This part carries one motor and one lamp of a lighting quadcopter, and hides their wiring. We need 800 a year.

Datum: the aircraft's centre line, with x outward along the arm and z up. The inner socket, bore 14.1, runs from a shoulder at x = 12 to x = 34, with M2 screws from above and below at x = 24. The motor mount's socket, same bore, runs from x = 154 to a shoulder at 175, with M2 screws from both sides at 164. Screw tips reach to 6 mm from the axis. Both sockets continue as 12 mm cable ways.

Two lamp brackets, bore 14.04, turn on the arm at x = 55.5 and 131.5. Upright 2 mm dowels at x = 56.5 and 130.5 must stop them. The lamp's lead comes out on the +y side at x = 119.5, through a bought grommet for a 10 x 5 slot.

The rotor lifts 17.5 N at x = 207. A hard landing puts 75 N upward and 30 N along y on a foot at x = 193, y = −20, z = −107.

Two shoulders fix the length at 163 mm, and the bores fix 14 mm outside. Stock 14 x 12 tube also continues the 12 mm cable ways without a step, and the screws' tips end inside its wall. It is sawn and cross-drilled in a jig.

The landing governs. At the first dowel hole it bends the tube upward with 75 N × 136 mm = 10.2 N·m. The two holes leave about 99 mm³ of section modulus, so the stress is 103 MPa, and about 310 at the hole's edge. The 30 N along y also bends the tube sideways and twists it, with up to 30 N × 107 mm + 75 N × 20 mm = 4.7 N·m or 18 MPa of shear, which brings that edge to about 330. 6061 would yield there, so I choose 7075-T6. In flight the rotor rises only about 0.5 mm.

The dowel holes are 2.05 mm, upright and right through, so a bonded pin is held in both walls. The screw tips get holes of 2.1 mm. The lead's slot is milled in the side wall at mid-height, where lift hardly strains the tube.

CAD program (FreeCAD, mm):

```python
"""Arm tube."""

import FreeCAD as App
import Part
from FreeCAD import Vector

ARM_D, ARM_BORE = 14, 12  # stock tube 14 x 12
ARM_FROM, ARM_TO = 12, 175  # ends of an arm tube, from the centre line
ARM_SLOT, ARM_SLOT_X = (10, 5), 119.5  # in the +y side, where lift hardly strains the tube: passes the lamp's lead with its plugs
ARM_HOLE = 2.1
TEE_ARM_SCREW = 24
MOTOR_X = 211
MOUNT_SCREW_X = -47
LAMP_X = 93.5
BRACKET_X = 38
BRACKET_T = 4
STOP_PIN = (2, 16)
STOP_XS = [LAMP_X + end * (BRACKET_X - BRACKET_T / 2 + STOP_PIN[0] / 2) for end in (-1, 1)]  # one pin in each bracket's recess
X, Y, Z = Vector(1, 0, 0), Vector(0, 1, 0), Vector(0, 0, 1)


def boss(at, way, d, length):
    """A round boss at one point."""
    return Part.makeCylinder(d / 2, length, Vector(*at), way)


def slot(x, length, width):
    """A slot along x, from the centre line out through the +y side."""
    r = width / 2
    s = length / 2 - r
    a, b = Vector(x - s, 0, r), Vector(x + s, 0, r)
    c, d = Vector(x + s, 0, -r), Vector(x - s, 0, -r)
    outline = Part.Wire([
        Part.LineSegment(a, b).toShape(),
        Part.Arc(b, Vector(x + s + r, 0, 0), c).toShape(),
        Part.LineSegment(c, d).toShape(),
        Part.Arc(d, Vector(x - s - r, 0, 0), a).toShape(),
    ])
    return Part.Face(outline).extrude(Y * ARM_D)


tube = boss((ARM_FROM, 0, 0), X, ARM_D, ARM_TO - ARM_FROM)
tube = tube.cut(boss((ARM_FROM, 0, 0), X, ARM_BORE, ARM_TO - ARM_FROM))
tube = tube.cut(boss((TEE_ARM_SCREW, 0, -ARM_D), Z, ARM_HOLE, 2 * ARM_D))
tube = tube.cut(boss((MOTOR_X + MOUNT_SCREW_X, -ARM_D, 0), Y, ARM_HOLE, 2 * ARM_D))
for x in STOP_XS:
    tube = tube.cut(boss((x, 0, -ARM_D), Z, STOP_PIN[0] + 0.05, 2 * ARM_D))
tube = tube.cut(slot(ARM_SLOT_X, *ARM_SLOT))

result = tube
Part.show(result)
```
